On top of a quadcopter's main plate, beside the servo, this part holds a flight pack of 72 × 35 × 34 mm and 175 g that is changed by hand after every flight, and the aircraft's half of the XT60 plug, 15.6 × 8 × 16 mm, mouth up. From the servo's axis, with x along its case, the case ends at x = −13.75, the pack's middle lies at (−34, 0) and the plug's at (3, −54), just outside the plate's edge, with its leads coming from below; the plate has M2 threads at (−46, ±10), (−26, ±10) and (−8, −44.5). Two straps 10 mm wide and 1 mm thick go round the pack at y = ±24. The pack lies on a rubber pad of 34 × 50 × 1 mm, which is glued to this part's floor. It must bear a hand's pull on the plug and about 16 N from the pack in a hard landing; ten are made a year.

Pack and plug belong together, because the same hand works both, so one printed piece holds them. ASA is stiff enough here, and the part prints on its floor without supports.

Walls 1.4 mm thick, which rise 6 mm above the floor, stop the pack from sliding, with 0.3 mm of room on each side. They clear the servo by 1 mm. The straps pass under the 3 mm floor in two ways 11 mm wide and 1.3 mm high, which leave 1.7 mm of floor above them. The strap pulls the pack onto its pad and does not load the walls.

The plug stands in a pocket 6 mm deep on a ledge that leaves its leads free below, and it is glued in. It overhangs the main plate, so pulling it would lift that corner. The fifth screw, 15 mm away, takes that pull. All screw heads are sunk, so nothing presses into the pack.

The part in FreeCAD (millimetres):

```python
"""Battery tray. Walls the pack in beside the servo and holds the aircraft's XT60 over the main plate's edge"""

import FreeCAD as App
import Part
from FreeCAD import Vector

PLAY = 0.3
TRAY_HOLES_AT, TRAY_HOLES_PITCH = -36, 20  # opposite the servo
XT60_SCREW = (-8, -44.5)  # takes the pull on the pack's plug
M2_CLEAR = 2.4
M2_SINK = 4.6
PACK_AT = -34
PACK_L = 72
PACK_W = 35
STRAP_Y, STRAP_W, STRAP_T = 24, 10, 1
TRAY_T, TRAY_H, TRAY_WALL = 3, 9, 1.4
XT60_AT = (3, -54)
XT60_W = 15.6
XT60_H = 8


def grid(at, size):
    return [(at[0] + a * size[0] / 2, at[1] + b * size[1] / 2) for a in (-1, 1) for b in (-1, 1)]


def box(at, size, z, height):
    """A box centred on at, standing on z."""
    return Part.makeBox(size[0], size[1], height, Vector(at[0] - size[0] / 2, at[1] - size[1] / 2, z))


def slot(a, b, radius):
    """The outline round two equal circles."""
    a, b = Vector(*a), Vector(*b)
    along = (b - a).normalize() * radius
    side = Vector(-along.y, along.x, 0)
    return Part.Face(Part.Wire([
        Part.LineSegment(a + side, b + side).toShape(),
        Part.Arc(b + side, b + along, b - side).toShape(),
        Part.LineSegment(b - side, a - side).toShape(),
        Part.Arc(a - side, a - along, a + side).toShape(),
    ]))


def tray_holes():
    return [*grid((TRAY_HOLES_AT, 0), (TRAY_HOLES_PITCH, TRAY_HOLES_PITCH)), XT60_SCREW]


def xt60_outline(grow=0, z=0):
    """Amass XT60: plus lies at the square end, minus at the bevelled one."""
    x, y = XT60_W / 2 + grow, XT60_H / 2 + grow
    bevel = 2.5 + 0.6 * grow
    points = [(-x, -y), (x - bevel, -y), (x, -y + bevel), (x, y - bevel), (x - bevel, y), (-x, y), (-x, -y)]
    return Part.Face(Part.makePolygon([Vector(XT60_AT[0] + px, XT60_AT[1] + py, z) for px, py in points]))


room = (PACK_W + 2 * PLAY, PACK_L + 2 * PLAY)
outer = (room[0] + 2 * TRAY_WALL, room[1] + 2 * TRAY_WALL)

tray = box((PACK_AT, 0), outer, 0, TRAY_H)
corners = [e for e in tray.Edges if e.BoundBox.ZLength > TRAY_H / 2]
tray = tray.makeFillet(TRAY_WALL, corners)
arm = slot((PACK_AT + PACK_W / 2 - TRAY_WALL, -PACK_L / 2), XT60_AT, XT60_H / 2)
tray = tray.multiFuse([
    xt60_outline(TRAY_WALL).extrude(Vector(0, 0, TRAY_H)),
    arm.extrude(Vector(0, 0, TRAY_H)),
]).removeSplitter()

tray = tray.cut(Part.makeCylinder(M2_SINK / 2, TRAY_H, Vector(*XT60_SCREW, TRAY_T)))
tray = tray.cut(box((PACK_AT, 0), room, TRAY_T, TRAY_H))

# ways for the straps, under the floor and through the side walls
way_w = STRAP_W + 1
for y in (-STRAP_Y, STRAP_Y):
    way = box((PACK_AT, y), (outer[0], way_w), -TRAY_H, 2 * TRAY_H)
    way = way.cut(box((PACK_AT, y), (PACK_W, way_w + 2), STRAP_T + PLAY, TRAY_H))
    tray = tray.cut(way)

sink = (M2_SINK - M2_CLEAR) / 2  # 90 degree countersink
for x, y in tray_holes():
    tray = tray.cut(Part.makeCylinder(M2_CLEAR / 2, TRAY_T, Vector(x, y, 0)))
    tray = tray.cut(Part.makeCone(M2_CLEAR / 2, M2_SINK / 2, sink, Vector(x, y, TRAY_T - sink)))

tray = tray.cut(xt60_outline(0.15, TRAY_T).extrude(Vector(0, 0, TRAY_H)))
tray = tray.cut(xt60_outline(-1.2).extrude(Vector(0, 0, TRAY_T)))

result = tray.removeSplitter()
Part.show(result)
```
